An M12 screw in the end of a carrier's axle draws the wheel hub onto a taper with 54 kN, and this part passes that pull from screw to hub. From the hub's outer end face, the hub has a recess 48 mm across and 8 mm deep; in its floor is a bore whose chamfered edge measures 38.6 mm, and a 12 mm wide keyway cuts through the floor on one side. The axle's end stays 2 mm below that floor. A locking washer of 19.5 mm outside diameter lies under the screw's head. The place is splashed with mud and water, and the pull must not fade. Needed: 360 a year.

The pull enters near the screw and leaves at the recess floor, so the washer bends like a small dished plate. With about 12.8 mm between the two circles, 54 kN gives 54,000 x 12.8 / 2π = 110 Nm over a section of 16.5 x 8 mm, or roughly 625 MPa. Mild steel would dish and let the hub loosen. Heat-treated 42CrMo4 bar of this size yields at about 650 MPa, so it holds with little to spare.

- **Thickness:** 8 mm, which fills the recess and ends flush with the hub.
- **Outside:** 46 mm, with 1 mm of play all round in the recess.
- **Bore:** 13 mm for the M12 screw.

It is turned and parted from the treated bar, so no hardening follows to distort it. All edges are broken 0.5 mm, and zinc plating keeps rust off.

CAD program (build123d, mm):

```python
"""End washer."""

from math import dist
from build123d import *

CLEAR = {3: 3.4, 5: 5.5, 6: 6.6, 8: 9, 10: 11, 12: 13}
WASHER_D = 46
WASHER_T = 8


def outline(points, plane=Plane.XY):
    """A closed sketch through corners (x, y) or (x, y, radius)."""
    with BuildSketch(plane) as sketch:
        Polygon(*[p[:2] for p in points], align=None)
        for x, y, *radius in points:
            if radius:
                fillet(sketch.vertices().sort_by_distance((x, y, 0))[0], radius[0])
    return sketch.sketch


def chamfered(points):
    """Corners (r, z), with each (r, z, size) replaced by the two ends of its chamfer."""
    result = []
    for before, (r, z, *size), after in zip(points[-1:] + points[:-1], points, points[1:] + points[:1]):
        for q in (before[:2], after[:2]) if size else [None]:
            f = size[0] / dist(q, (r, z)) if size else 0
            result.append((r + (q[0] - r) * f, z + (q[1] - z) * f) if size else (r, z))
    return result


def half_section(points):
    return outline(chamfered(points), Plane.XZ)


def sleeve(bore, d, length, chamfer_size=0.5):
    """Half section of a plain bush, all edges broken."""
    return [(bore / 2, 0, chamfer_size), (d / 2, 0, chamfer_size), (d / 2, length, chamfer_size), (bore / 2, length, chamfer_size)]


END_WASHER = sleeve(CLEAR[12], WASHER_D, WASHER_T)
points = END_WASHER

with BuildPart() as part:
    revolve(half_section(points), Axis.Z)

result = part.part
```
